This top half, needed 150,000 times a year, closes a toy quadcopter whose light strips shine through it; in mm from the craft's centre, x forward and z up from the joint, the lower half has 56 mm rings at (±35.5, ±35.5), side notches to y ±19.6, a nose to x 37.5 and a tail to x -34.5. Its 1.4 x 4 screws seat at z -2.3 under faces at z -1.5: three per ring, 25.1 from the axis, at 0 and ±90° from outward, plus (±9.8, ±22.8) and, in 3 mm sockets, (±27.8, ±11). Strips reach z 1.35, 42 mm propellers turn inside the rings, and the part keeps 2 mm hinge pins down at (18.3, ±14.3, -6.8), holds 5x5x3 foam on a board at (3.2, -7.6, 2.8), carries a 60x26 cover at z 5 with hooks at (±9.5, ±11.2), and leaves plugs within (±21, ±9.6) reachable.

Light has to pass and weight has to stay low, so this is a 0.8 mm shell of translucent polypropylene. It is injection moulded in a straight pull, with all bosses and pegs pointing down.

The ring bores start at a radius of 22.8 mm, about 1.9 mm clear of the propellers. Twenty bosses, 2.8 mm near the tip, reach down to the lower half's faces. Their 1.1 mm pilots let the screws form their own thread, to a depth of 3.2 mm with the point. Bosses in the rings are tied to the inner wall by a rib. The four in the sockets locate the two halves.

Two pegs end 0.2 mm above the hinge pins, so the pins turn but can't rise. A cup of 4.6 mm grips the 5 mm foam. The opening under the cover is cut round the plugs, with a tongue left to carry that cup. Notches in its edge take the hooks.

CAD program (CadQuery, mm):

```python
"""Upper frame. Here z = 0 is at the craft's feet, 22 mm below the joint."""

import math
import cadquery as cq

ROTOR = 35.5                 # each rotor axis from both centre lines
RING_R, BORE_R = 28, 22.8
RING_HALF, SEAM = 4, 22      # the rings' round edge, and the height at which the two frames meet
BORE_EDGE = 0.6
WALL = 0.8
DRAFT = 1
NOTCH_END, NOTCH_ANGLE = 19.6, 8
WAIST_R = 8                  # joins two rings inside the nose and the tail
CORNERS = [(1, 1), (1, -1), (-1, -1), (-1, 1)]   # front left, front right, rear right, rear left
ROOF = SEAM + RING_HALF - WALL
NOSE = [(22.5, 9.2, 8.4, 2), (24, 9.2, 8.4, 2)]
NOSE_TIP = 37.5
LOBE = [(-24, 5.3, 8, 2), (-22.5, 5.4, 8.1, 2)]
LOBE_TIP, LOBE_Y = -34.5, 3.7
CANOPY = [(-24, 10.3, 5.1, 2.3), (-17, 12, 6.8, 2.3), (-8, 12.9, 8.1, 2.3), (1, 13, 8.5, 2.3), (10, 12.6, 8, 2.3), (17, 11.5, 6.8, 2.3), (24, 9.7, 5, 2.3)]
CANOPY_REAR, CANOPY_FRONT = -30, 30
CANOPY_Z = 27
SHOULDER = 2.3               # the slope from the canopy's foot down to the deck
HATCH_X, HATCH_RIM = (-22.3, 22.3), 1.8          # the opening under the canopy
HOOK_X = (-9.5, 9.5)
HOOK_W = 2.4
HOOK_Y = 11.2
HOOK_PRESS = 0.03
SCREW_L = 4
PILOT_D = 1.1
RING_SCREW_R = 25.1
ROOT_SCREW = (9.8, 22.8)
END_SCREW = (27.8, 11)
HEAD_Z, BOSS_Z = 19.7, 20.5          # the heads' seat, and where the bosses meet
BOSS_D = 2.8
BOSS_CHAMFER = 0.35
BAY_W = 32.4
HINGE_X = 18.3
HINGE_Z = 15.2
PIN_D = 2
PIN_PLAY = 0.2
PEG_D = 1.6
PEG_Y = 14.3
BOARD_Z, BOARD_T = 24, 0.8
BOARD_TOP = BOARD_Z + BOARD_T
PAD_CORNER = 1
BARO_AT = (3.2, -7.6)
BARO_PAD = 5
BARO_PAD_T = 3
BARO_CUP, BARO_CUP_Z = BARO_PAD - 0.4, BOARD_TOP + BARO_PAD_T      # the cup's room, which grips the pad and presses it over the sensor
EZ_PITCH = 1.2
EZ_OUTSIDE = 0.6
MOTOR_POLES = 2
MOTOR_SOCKET_X = 18.8
MOUTH_Y = 9


def lean(height, angle=DRAFT):
    """How far a drafted wall leans over that height."""
    return height * math.tan(math.radians(angle))


def polar(radius, angle):
    return radius * math.cos(math.radians(angle)), radius * math.sin(math.radians(angle))


def level(z):
    return cq.Workplane("XY", origin=(0, 0, z))


def rounded(width, height, radius):
    return cq.Sketch().rect(width, height).vertices().fillet(radius)


def outward(sx, sy):
    return math.degrees(math.atan2(sy, sx))


RINGS = [cq.Location((sx * ROTOR, sy * ROTOR, 0), (0, 0, outward(sx, sy))) for sx, sy in CORNERS]
RING_HOLES = [(ring * cq.Location((*polar(RING_SCREW_R, a), 0))).toTuple()[0][:2] for ring in RINGS for a in (-90, 0, 90)]
ROOT_HOLES, END_HOLES = ([(sx * x, sy * y) for sx, sy in CORNERS] for x, y in (ROOT_SCREW, END_SCREW))
FRAME_HOLES = RING_HOLES + ROOT_HOLES + END_HOLES


def arch(x, half, high, power):
    """A half section across x, standing on z = 0. power: 2 is an ellipse, more is fuller."""
    tilt = min(lean(high, 1.5), 0.6 * half)
    turns = [k * math.pi / 400 for k in range(401)]
    rise = [abs(math.sin(t)) ** (2 / power) if 0 < k < 400 else 0 for k, t in enumerate(turns)]
    fine = [cq.Vector(x, (half - tilt * r) * math.copysign(abs(math.cos(t)) ** (2 / power), math.cos(t)), high * r) for t, r in zip(turns, rise)]
    run = [0]
    for a, b in zip(fine, fine[1:]):
        run.append(run[-1] + (b - a).Length)
    points = [fine[0]]
    for k in range(1, 12):
        s = run[-1] * k / 12
        i = sum(u <= s for u in run) - 1
        points.append(fine[i] + (fine[i + 1] - fine[i]) * ((s - run[i]) / (run[i + 1] - run[i])))
    points.append(fine[-1])
    ways = [cq.Vector(0, -tilt, way * high).normalized() * (run[-1] / 12) for way in (1, -1)]
    return cq.Wire.assembleEdges([
        cq.Edge.makeSpline(points, tangents=ways, parameters=list(range(13)), scale=False),
        cq.Edge.makeLine(fine[-1], fine[0]),
    ])


def even(rows, count=20):
    """Rows at even steps, on curves that pass through the given ones and never overshoot them."""
    steps = [math.dist(a[:3], b[:3]) for a, b in zip(rows, rows[1:])]
    rates = [[(v - u) / h for u, v in zip(a, b)] for a, b, h in zip(rows, rows[1:], steps)]
    slopes = [rates[0], *([2 * p * q / (p + q) if p * q > 0 else 0 for p, q in zip(a, b)] for a, b in zip(rates, rates[1:])), rates[-1]]
    out = []
    for i in range(count):
        s, k = i * sum(steps) / (count - 1), 0
        while k < len(steps) - 1 and s > steps[k]:
            s, k = s - steps[k], k + 1
        t, h = s / steps[k], steps[k]
        out.append([(1 + 2 * t) * (1 - t) ** 2 * a + t * (1 - t) ** 2 * h * p + t * t * (3 - 2 * t) * b + t * t * (t - 1) * h * q
                    for a, b, p, q in zip(rows[k], rows[k + 1], slopes[k], slopes[k + 1])])
    return out


def laid(rows, inset, rear=None, front=None):
    """The rows, inset, with a dome out to the x of rear or front. A room runs past an open end."""
    rows = [(x, half - inset, high - inset, power) for x, half, high, power in rows]
    for way, tip in ((1, rear), (-1, front)):
        (x, half, high, power), *rest = rows[::way]
        if tip is None:
            end = [(x - way * inset, half, high, power)]
        else:
            narrows, sinks = ((rest[0][i] - v) / (rest[0][0] - x) for i, v in ((1, half), (2, high)))
            steps = [(f, (tip + way * inset - x) * math.sqrt(1 - f * f)) for f in (0.12, 0.2, 0.3, 0.4, 0.5, 0.6, 0.7, 0.8, 0.87, 0.93, 0.97, 0.99, 1)]
            end = [(x + run, (half + narrows * run) * f, (high + sinks * run) * f, power) for f, run in steps]
        rows = (end + rest)[::way]
    return even(rows, 20 if None in (rear, front) else 30)


def hull(rows, inset, base, y=0, **tips):
    """A smooth half body along x, above the height base."""
    place = cq.Location((0, y, base))
    return cq.Solid.makeLoft([arch(*row).moved(place) for row in laid(rows, inset, **tips)])


def bulbs(inset=0):
    """The nose and the two tail lobes, above the seam."""
    return [hull(NOSE, inset, SEAM, front=NOSE_TIP), *(hull(LOBE, inset, SEAM, y, rear=LOBE_TIP) for y in (LOBE_Y, -LOBE_Y))]


def canopy_foot(z, side, end):
    """The canopy's outline at height z, grown at its sides and ends."""
    rows = laid([(x, half + side * (1 - (x / CANOPY_FRONT) ** 2) + end * (x / CANOPY_FRONT) ** 2, high, power) for x, half, high, power in CANOPY],
                0, CANOPY_REAR - end, CANOPY_FRONT + end)
    points = [(x, half, z) for x, half, _, _ in rows] + [(x, -half, z) for x, half, _, _ in rows[::-1]]
    return cq.Wire.assembleEdges([cq.Edge.makeSpline([cq.Vector(*p) for p in points], periodic=True, parameters=list(range(len(points) + 1)))])


def plinth(inset=0):
    """The raised middle of the upper frame, on which the canopy stands."""
    steps = [(SEAM, SHOULDER + 0.9 - inset, 0.7 - inset), (SEAM + RING_HALF - 0.2 - inset, SHOULDER + 0.5 - inset / 4, 0.5 - inset), (CANOPY_Z - inset, 0.3 - inset / 8, 0.2 - inset)]
    return cq.Solid.makeLoft([canopy_foot(*step) for step in steps], True)


def bore(grow=0, edge=BORE_EDGE):
    """A ring's bore from the seam up, with its draft and rounded edge."""
    r, top = BORE_R + grow, RING_HALF - grow
    if edge:
        section = (
            cq.Sketch()
            .polygon([(0, 0), (r, 0), (r + lean(top), top), (r + 2 * edge, top), (r + 2 * edge, top + 1), (0, top + 1), (0, 0)])
            .vertices(cq.selectors.NearestToPointSelector((r, top, 0)))
            .fillet(edge)
        )
    else:
        section = cq.Sketch().polygon([(0, 0), (r, 0), (r + lean(top + 1), top + 1), (0, top + 1), (0, 0)])
    return cq.Workplane("XZ").placeSketch(section).revolve(360, (0, 0, 0), (0, 1, 0))


def deck(side, inset=0):
    """The four rings and the web between them, above (side 1) or below the seam."""
    cos, sin = polar(1, NOTCH_ANGLE)
    notch = (ROTOR * cos - (ROTOR - NOTCH_END) * sin - RING_R) / (1 - sin)
    waist_x = ROTOR - math.sqrt((RING_R + WAIST_R) ** 2 - ROTOR ** 2)
    r = RING_R - inset
    ax, ay = cos * (notch + inset), NOTCH_END + notch - sin * (notch + inset)
    bx, by = ROTOR - cos * r, ROTOR + sin * r
    cx, cy = ROTOR + polar(r, 45)[0], ROTOR + polar(r, 45)[1]
    reach = r / (RING_R + WAIST_R)
    dx, dy = ROTOR + (waist_x - ROTOR) * reach, ROTOR - ROTOR * reach
    notch_y, waist_end = NOTCH_END - inset, waist_x - WAIST_R - inset
    body = (
        cq.Workplane("XY")
        .moveTo(-ax, ay)
        .threePointArc((0, notch_y), (ax, ay))
        .lineTo(bx, by)
        .threePointArc((cx, cy), (dx, dy))
        .threePointArc((waist_end, 0), (dx, -dy))
        .threePointArc((cx, -cy), (bx, -by))
        .lineTo(ax, -ay)
        .threePointArc((0, -notch_y), (-ax, -ay))
        .lineTo(-bx, -by)
        .threePointArc((-cx, -cy), (-dx, -dy))
        .threePointArc((-waist_end, 0), (-dx, dy))
        .threePointArc((-cx, cy), (-bx, by))
        .close()
        .extrude(RING_HALF - inset)
        .faces(">Z").edges().fillet(RING_HALF - inset - 0.1)
    )
    hole = bore(inset, 0 if inset else BORE_EDGE).val()
    body = body.cut(cq.Workplane("XY").newObject([hole.moved(ring) for ring in RINGS]))
    if side < 0:
        body = body.rotate((0, 0, 0), (1, 0, 0), 180)
    return body.translate((0, 0, SEAM))


def pin(z0, z1, d_tip):
    """A drafted pin or pilot hole with its tip at z1."""
    return cq.Solid.makeCone(d_tip / 2 + lean(abs(z1 - z0), 0.55), d_tip / 2, abs(z1 - z0), cq.Vector(0, 0, z0), cq.Vector(0, 0, z1 - z0))


def pins(points, shape):
    """That pin at each of the points."""
    return cq.Workplane("XY").newObject([shape.moved(cq.Location((x, y, 0))) for x, y in points])


def hatch():
    """The opening under the canopy, with a notch for each hook, room for the sockets, and a tongue left over the barometer."""
    z, high = CANOPY_Z - WALL - 0.3, 2 * WALL
    return (
        cq.Workplane("XY").add(canopy_foot(z, -HATCH_RIM, -HATCH_RIM)).toPending().extrude(high)
        .intersect(level(z).center(sum(HATCH_X) / 2, 0).rect(HATCH_X[1] - HATCH_X[0], BAY_W).extrude(high))
        .union(level(z).pushPoints([(x, 0) for x in HOOK_X]).rect(HOOK_W + 0.4, 2 * (HOOK_Y - HOOK_PRESS)).extrude(high))
        .union(level(z).placeSketch(rounded(2 * MOTOR_SOCKET_X + socket_width(MOTOR_POLES) + 0.4, 2 * (MOUTH_Y + EZ_OUTSIDE) + 0.4, 0.4)).extrude(high))
        .cut(level(z).pushPoints([(BARO_AT[0], BARO_AT[1] - 2)])
             .placeSketch(rounded(BARO_CUP + 3 * WALL, BARO_CUP + 3 * WALL + 4, PAD_CORNER + WALL)).extrude(high))
    )


def baro_cup(wall=0):
    """The room that holds the barometer's foam pad down on the board, or with a wall the cup round it."""
    top, foot = BARO_CUP_Z + wall, CANOPY_Z - (WALL / 2 if wall else WALL + 0.1)
    outline = rounded(BARO_CUP + 2 * wall, BARO_CUP + 2 * wall, PAD_CORNER + wall)
    return level(top).pushPoints([BARO_AT]).placeSketch(outline).extrude(foot - top, taper=-DRAFT)


def boss():
    """A screw boss of the upper frame, with a lead-in."""
    return cq.Workplane(obj=pin(SEAM + RING_HALF, BOSS_Z, BOSS_D)).faces("<Z").edges().chamfer(BOSS_CHAMFER)


def tied_boss(radius):
    """A screw boss at that radius in a ring, with a rib to the inner wall (along -x)."""
    length = radius - BORE_R
    rib = level(SEAM + RING_HALF).center(-length / 2, 0).rect(length, 1.6).extrude(-RING_HALF, taper=DRAFT)
    return boss().union(rib)


def make_upper_frame():
    rooms = cq.Workplane("XY").add(deck(1, WALL)).add(plinth(WALL)).add(bulbs(WALL)).add(hatch())
    frame = deck(1).union(cq.Workplane("XY").add(plinth()).add(bulbs())).cut(rooms)
    # screw bosses, each in a ring tied to its inner wall
    bosses = [boss().solids().val().moved(cq.Location((x, y, 0))) for x, y in ROOT_HOLES]
    for x, y in RING_HOLES + END_HOLES:
        dx, dy = x - math.copysign(ROTOR, x), y - math.copysign(ROTOR, y)
        bosses.append(tied_boss(math.hypot(dx, dy)).solids().val().moved(cq.Location((x, y, 0), (0, 0, outward(dx, dy)))))
    frame = frame.union(deck(1, WALL / 2).union(deck(-1, WALL / 2)).intersect(cq.Workplane(obj=cq.Compound.makeCompound(bosses))))
    frame = frame.cut(pins(FRAME_HOLES, pin(BOSS_Z, HEAD_Z + SCREW_L + 0.7, PILOT_D)))
    # pegs that close the cradles of the door's hinge
    frame = frame.union(pins([(HINGE_X, sy * PEG_Y) for sy in (1, -1)], pin(ROOF + WALL / 2, HINGE_Z + PIN_D / 2 + PIN_PLAY, PEG_D)))
    return frame.union(baro_cup(WALL)).cut(baro_cup())


def socket_width(count):
    return (count + 1.5) * EZ_PITCH


result = make_upper_frame()
```
